Please design the bracket that holds the rear of two guard rails to the body's rear wall, on the left side. The rails are stainless 304 tubes of 25 mm, running straight across behind the machine, and will be welded to your bracket.

Datum: mid-machine at ground level; x forward, y left, z up, in mm. The wall's outer face is x −620. It has M8 threads at y 233, z 500 and 560. The tubes' centres are at x −660, z 535 and at x −670, z 697. A plastic cover overhangs the wall above z 600, out to x −631, and must lift straight off. The rails come to you already bent, so the tubes cannot be threaded through closed holes. Knocks only, no rated load. Outdoors. 150 a year.

Welding to stainless rails, outdoors and unpainted, points to the same steel, 304. One 4 mm blank, laser-cut and folded once, does the job: a flange on the wall and a web standing out from it.

The flange is 46 mm wide and covers z 482 to 580, with two 9 mm holes for the M8 bolts. It stops below the cover. From there the web climbs alone, its front edge at x −640, which leaves 9 mm to the cover as it lifts off.

The web's rear edge ends 2 mm behind each tube's centre, so the 25.2 mm cut-outs are open saddles. The lower one holds the tube from the front, above and below. The upper one is open at the top as well, since the web ends at that tube's centre height. The upper tube is laid in, and the lower one is pushed through a mouth of 24.9 mm; both are then welded along the saddles.

CAD program (FreeCAD, mm):

```python
"""Left rail stay."""

import math

import FreeCAD as App
import Part
from FreeCAD import Vector

FWD = Vector(1, 0, 0)
LEFT = Vector(0, 1, 0)
UP = Vector(0, 0, 1)
CLEAR = {3: 3.4, 4: 4.5, 5: 5.5, 6: 6.6, 8: 9, 10: 11, 12: 13.5, 16: 17.5}  # clearance holes
REAR = -620
RAIL_D = 25
CHEEK_T = 4
TOP_RAIL = dict(z=697, y=355, rear=-670, kink=335, neck=500, end=566)
LOW_RAIL = dict(z=535, y=405, rear=-660, kink=295, neck=556, end=622)
STAY_Y = 205
STAY_BOLTS = [(STAY_Y + 28, z) for z in (500, 560)]


def outline(*points):
    """A polygon; a third number rounds that corner."""
    spots = [Vector(p[0], p[1], 0) for p in points]
    corners, arcs = [], []
    for i, p in enumerate(points):
        spot = spots[i]
        if len(p) < 3:
            corners.append((spot, spot))
            arcs.append(None)
            continue
        r = p[2]
        a = (spots[i - 1] - spot).normalize()
        b = (spots[(i + 1) % len(spots)] - spot).normalize()
        half = a.getAngle(b) / 2
        start = spot + a * (r / math.tan(half))
        end = spot + b * (r / math.tan(half))
        middle = spot + (a + b).normalize() * (r / math.sin(half) - r)
        corners.append((start, end))
        arcs.append(Part.Arc(start, middle, end).toShape())
    edges = []
    for i, (start, end) in enumerate(corners):
        if arcs[i]:
            edges.append(arcs[i])
        edges.append(Part.LineSegment(end, corners[(i + 1) % len(corners)][0]).toShape())
    return Part.Face(Part.Wire(edges))


top, low = (TOP_RAIL["rear"], TOP_RAIL["z"]), (LOW_RAIL["rear"], LOW_RAIL["z"])

section = outline(
    (REAR - 90, STAY_Y),
    (REAR, STAY_Y, 5 + CHEEK_T),
    (REAR, STAY_Y + 46),
    (REAR - CHEEK_T, STAY_Y + 46),
    (REAR - CHEEK_T, STAY_Y + CHEEK_T, 5),
    (REAR - 90, STAY_Y + CHEEK_T),
)
stay = section.translated(Vector(0, 0, 480)).extrude(UP * 230)

side = outline(
    (REAR + 1, 482),
    (REAR - 30, 482, 8),
    (low[0] - 2, low[1] - 22),
    (low[0] - 2, low[1] + 22),
    (top[0] - 2, top[1] - 22),
    (top[0] - 2, top[1]),
    (REAR - 20, top[1]),
    (REAR - 20, 580, 6),
    (REAR + 1, 580),
)
stay = stay.common(side.rotated(Vector(0, 0, 0), FWD, 90).extrude(LEFT * 300))

for x, z in (top, low):
    stay = stay.cut(Part.makeCylinder((RAIL_D + 0.2) / 2, 300, Vector(x, 0, z), LEFT))
for y, z in STAY_BOLTS:
    stay = stay.cut(Part.makeCylinder(CLEAR[8] / 2, CHEEK_T, Vector(REAR, y, z), FWD * -1))

result = stay.removeSplitter()
Part.show(result)
```
